This is the springy middle of a small suction cup that must follow bowed panels. All heights are above the panel.

- At the top it grips an aluminium fitting: flat underside at 16 mm, neck 6.4 mm across and 3.5 mm long, then an 8 mm barb that tapers to its end at 10 mm.
- At the bottom it joins a soft silicone lip for good. The lip has a flat seat at 2 mm, from 8.6 to 11 mm across, and inside that a collar up to 3.2 mm high, 9.8 mm across at its widest.
- It shortens by at least 3 mm, tilts by 10° and springs back.
- Inside, 0.6 bar of vacuum; it carries 4.5 N.
- It mustn't cave in sideways or come off the barb.
- Dry indoor use; 2,500 a year.

Stroke, tilt and return can all come from folds, so there is no separate spring. I mould it in silicone, straight onto the half-cured lip. Both cure into one part, and the wall closes round the lip's collar, which keys the bond.

From a 14 mm collar the wall runs through two waists of about 9.8 mm and two folds of about 12 mm. The folds' flanks are 0.9 mm thick, measured radially. A wall this thin bends easily but could also cave in under vacuum. Inside each waist I therefore add a bead, 1.2 mm high with a 7.2 mm bore, as a stiffening ring. The mould's core has to strip through these beads, which stretches them by about half; silicone takes that.

The collar's bore is 5.8 mm, so it sits stretched by 10% on the 6.4 mm neck, with a wider room below for the barb.

The model, in FreeCAD:

```python
"""Cup bellows."""

import math

import FreeCAD as App
import Part
from FreeCAD import Vector

BOSS_Z = 23.5
HEX_HIGH = 6
FITTING_GAP = 1.5
FITTING_Z = BOSS_Z - FITTING_GAP
BARB_NECK = 6.4
BARB_D = 8
BARB_AT = 3.5
CUP_TOP = FITTING_Z - HEX_HIGH
COLLAR_D = 14
FOLD_D = 12.8
WAIST_D = 9.4
FOLD_Z = (9.8, 8.2, 6.6, 5, 3.4, 2)  # collar's foot, waist, fold, waist, fold, mouth
FOLD_WALL = 0.9  # measured radially
WAIST_BEAD = (7.2, 1.2)  # bore and height of the bead inside each waist, which keeps the folds round under vacuum


def turned(corners, rounds=()):
    """A solid of revolution about z. A corner is (radius, z); rounds are (corner, R)."""
    points = [Vector(r, 0, z) for r, z in corners]
    starts, ends = list(points), list(points)  # where the profile reaches and leaves each corner
    arcs = {}
    for index, radius in rounds:
        corner = points[index]
        back = (points[index - 1] - corner).normalize()
        ahead = (points[(index + 1) % len(points)] - corner).normalize()
        half = back.getAngle(ahead) / 2
        length = radius / math.tan(half)
        starts[index] = corner + back * length
        ends[index] = corner + ahead * length
        middle = corner + (back + ahead).normalize() * (radius / math.sin(half) - radius)
        arcs[index] = Part.Arc(starts[index], middle, ends[index]).toShape()

    edges = []
    for index in range(len(points)):
        if index in arcs:
            edges.append(arcs[index])
        edges.append(Part.LineSegment(ends[index], starts[(index + 1) % len(points)]).toShape())
    section = Part.Face(Part.Wire(edges))
    return section.revolve(Vector(0, 0, 0), Vector(0, 0, 1), 360)


def waist_bead(z):
    """Corners of the bead inside the waist at that height, from the top down."""
    bore, half = WAIST_BEAD[0] / 2, WAIST_BEAD[1] / 2
    root = WAIST_D / 2 - FOLD_WALL + half * (FOLD_D - WAIST_D) / 2 / (FOLD_Z[1] - FOLD_Z[2])
    return [(root, z + half), (bore, z + half), (bore, z - half), (root, z - half)]


def bellows_faces():
    """The bellows' corners outside and inside, both from the top down."""
    radii = (COLLAR_D / 2, WAIST_D / 2, FOLD_D / 2, WAIST_D / 2, FOLD_D / 2, WAIST_D / 2 + 0.5)
    grip, barb = BARB_NECK / 2 - 0.3, BARB_D / 2 + 0.2  # the collar is stretched 10% on the fitting's neck
    outside = [(COLLAR_D / 2, CUP_TOP), *zip(radii, FOLD_Z)]
    folds = [corner for r, z in outside[2:] for corner in (waist_bead(z) if r == WAIST_D / 2 else [(r - FOLD_WALL, z)])]
    inside = [(grip, CUP_TOP), (grip, CUP_TOP - BARB_AT), (barb, CUP_TOP - BARB_AT), (barb + 1, FOLD_Z[0]), *folds]
    return outside, inside


outside, inside = bellows_faces()
last = len(outside) + len(inside) - 1
bellows = turned(outside[::-1] + inside, [(1, 1), (2, 0.4), (3, 1), (4, 0.4), (5, 1.4), (6, 0.5), *[(last - k, 0.4 if k in (1, 6) else 0.5) for k in range(1, 12)]])

result = bellows
Part.show(result)
```
